- Closes the forward end of a submerged motor, supports its forward bearing and passes three 3 mm leads up into a stem.
- Datum: can's forward face, z = 0, z into the can; angle 0 is up.
- Can: 46 mm outside. Its bore is 41 mm to z = 7.7, then narrows to a 40 mm sealing bore from z = 9.2. Radial M3 screws at z = 5, at 0, 120 and 240 degrees.
- Bearing: 608 (8 x 22 x 7 mm), from z = 7 to 14. It must be free to shift a little along the axis.
- Windings begin at z = 18; the leads leave at the bottom.
- Stem: 15.85 mm tube with a 10 mm bore and two O-rings within 7.5 mm of its end. It rises at z = -11, its end 11.5 mm above the motor's axis.
- Salt water at up to 6 m/s from ahead; sealed to 1 m depth.
- 600 a year.

The cap meets the flow first, so it starts as a hemisphere of 23 mm radius, flush with the can. It is turned from 6061 bar and hard anodised against salt water, and the aluminium helps to cool the motor.

A stepped spigot fits the can's two bores. The O-ring groove starts at z = 9.8, inboard of the screws, so the screw holes stay on the wet side. Their threads are blind and can't leak inward.

The bearing's 22 mm seat runs 0.5 mm deeper than the bearing, which lets it float as the shaft warms.

The leads start below the axis and must leave above it. A milled slot, 9 mm wide, takes them past the bearing into an 18 mm chamber. From there a 10 mm hole leads up into the stem's socket. The socket is 16 mm in bore and 9 mm deep, enough for both O-rings, with a lead-in so that they aren't cut.

The model, in CadQuery:

```python
"""Nose cap. Holds the floating bearing; the phase leads pass under it, through a slot, and up the stem."""

import math
import cadquery as cq

CAN_D = 46
CAN_BORES = (40, 39)
SPIGOT, SLIP, CAP_SCREW_Z, CAP_GROOVE_Z = 14, 0.05, 5, 9.8
MOUTH, MOUTH_RAMP = 1, (7.7, 9.2)  # the can's mouths are wider than the O-rings, which pass the screw holes untouched
GROOVE_DEPTH = 1.2
GROOVE = 2.1
NOSE_STRAIGHT, NOSE_ROOM, LEAD_SLOT = 13, (18, -20), (9, 17.5, -6)
BEARING = (8, 22, 7)  # 608
BEARINGS_Z = (7, 81)
STEM_Z = -11
STEM_SEAT = 11.5
STEM_FACE = 20.5
STEM_D = 16
STEM_BORE = 10
NOSE_HOLE = (6.5, 8)


def tan(degrees):
    return math.tan(math.radians(degrees))


def turned(*profile):
    """The solid that a closed profile of (diameter, z) sweeps about z."""
    return cq.Workplane("XZ").polyline([(d / 2, z) for d, z in profile]).close().revolve(360, (0, 0), (0, 1))


def ring(bore, outside, z0, z1):
    return turned((bore, z0), (outside, z0), (outside, z1), (bore, z1))


def radial(body, angle, r, z):
    """The body moved to a place on a cylinder about z, with its own z pointing outward."""
    return body.rotate((0, 0, 0), (0, 1, 0), 90).translate((r, 0, z)).rotate((0, 0, 0), (0, 0, 1), angle)


def tapped_hole(size, core, tapped, drilled):
    """A blind tapped hole from z = 0 down, with the drill's point."""
    return turned((0, 1), (size, 1), (size, -tapped), (core, -tapped), (core, -drilled), (0, -drilled - 0.3 * core))


def cap_spigot(bore):
    """(diameter, depth) of the stepped spigot that goes into the can's end with this sealing bore."""
    step = bore + MOUTH - 2 * SLIP
    return [(step, 0), (step, MOUTH_RAMP[0] - 0.2), (bore - SLIP, MOUTH_RAMP[0] + 0.3), (bore - SLIP, SPIGOT - 1), (bore - SLIP - 1, SPIGOT)]


NOSE_SPIGOT = cap_spigot(CAN_BORES[0])
STEM_SPOT, STEM_LEAD_IN = STEM_D + 4, STEM_D + 0.8

r, spigot, (room, room_z), (slot, slot_r, slot_z) = CAN_D / 2, NOSE_SPIGOT[0][0] / 2, NOSE_ROOM, LEAD_SLOT

cap = (
    cq.Workplane("XZ")
    .moveTo(0, -NOSE_STRAIGHT - r)
    .threePointArc((r * math.sqrt(0.5), -NOSE_STRAIGHT - r * math.sqrt(0.5)), (r, -NOSE_STRAIGHT))
    .lineTo(r, 0)
    .polyline([(d / 2, z) for d, z in NOSE_SPIGOT] + [(0, SPIGOT)], includeCurrent=True)
    .close()
    .revolve(360, (0, 0), (0, 1))
)
cap = cap.cut(ring(CAN_BORES[0] - 2 * GROOVE_DEPTH, CAN_D, CAP_GROOVE_Z, CAP_GROOVE_Z + GROOVE))
cap = cap.cut(
    turned(
        (0, SPIGOT), (BEARING[1] + 1, SPIGOT), (BEARING[1], SPIGOT - 0.5), (BEARING[1], BEARINGS_Z[0] - 0.5),
        (room, BEARINGS_Z[0] - 0.5), (room, room_z), (0, room_z - 0.3 * room),
    )
)
cap = cap.cut(
    cq.Workplane("XY", origin=(-slot_r / 2, 0, slot_z)).slot2D(slot_r, slot).extrude(SPIGOT - slot_z)
)
stem_socket = turned(
    (0, r + 1), (STEM_SPOT, r + 1), (STEM_SPOT, STEM_FACE), (STEM_LEAD_IN, STEM_FACE),
    (STEM_D, STEM_FACE - (STEM_LEAD_IN - STEM_D) / 2 / tan(30)),
    (STEM_D, STEM_SEAT), (STEM_BORE, STEM_SEAT), (STEM_BORE, 0), (0, 0),
)
cap = cap.cut(radial(stem_socket, 0, 0, STEM_Z))
for angle in (0, 120, 240):
    cap = cap.cut(radial(tapped_hole(3, 2.5, *NOSE_HOLE), angle, spigot, CAP_SCREW_Z))

result = cap
```
